Part: the rear slab of a counterweight that runs up and down inside a robot's column. It has to bring at least 50 kg.

Datum is the centre of the rear face of the middle slab, on which yours lies flat. Four M16 tie rods come through that face at 90 mm to each side and 150 mm up and down, and reach 40 mm past it. They are tightened from the front.

A thin sheet stands 57 mm behind the datum face, with motor and encoder leads just beyond it. Nothing may catch there. The side walls are 192 mm from the centre. A parking bar passes under the weight, so stay within 225 mm below the centre, and within 235 above. The lift brakes at 4 m/s², and at up to 7.4 m/s² if the mains fail. Dry, dusty, never seen. Yearly need: 150.

Mass at the lowest price is the task, so it is plain S235 plate, flame-cut. A slab of 300 x 450 x 50 mm weighs 0.3 x 0.45 x 0.05 x 7,850 = 53 kg. It ends level with the 225 mm limit below and leaves 7 mm to the sheet behind.

Nuts on this side would fill that gap and scrape the sheet. The four rod holes are therefore tapped M16 right through, and the slab is its own nut. The rods engage over 40 mm, two and a half diameters, and end 10 mm below the outer face, which stays flat.

Braking loads the joint most if the mains fail while the weight runs down, with 53 x (9.81 + 7.4) = 910 N, which the clamped faces carry by friction. The corners are rounded to 8 mm so that they do not snag when the weight is lowered in. Flame-cut edges are good enough, as nothing runs on them.

The part in CadQuery (millimetres):

```python
"""Weight back."""

import cadquery as cq

WEIGHT = (300, 450)
SLAB_T = 50
TIE_HOLES = (180, 300)


def slab_with(hole):
    return (
        cq.Workplane("XY")
        .rect(*WEIGHT)
        .extrude(SLAB_T)
        .edges("|Z")
        .fillet(8)
        .faces(">Z")
        .workplane(origin=(0, 0, SLAB_T))
        .rarray(*TIE_HOLES, 2, 2)
        .hole(hole)
    )


def make_weight_back():
    """Tapped for the tie rods, so that nothing stands out toward the leads."""
    return slab_with(16)


result = make_weight_back()
```
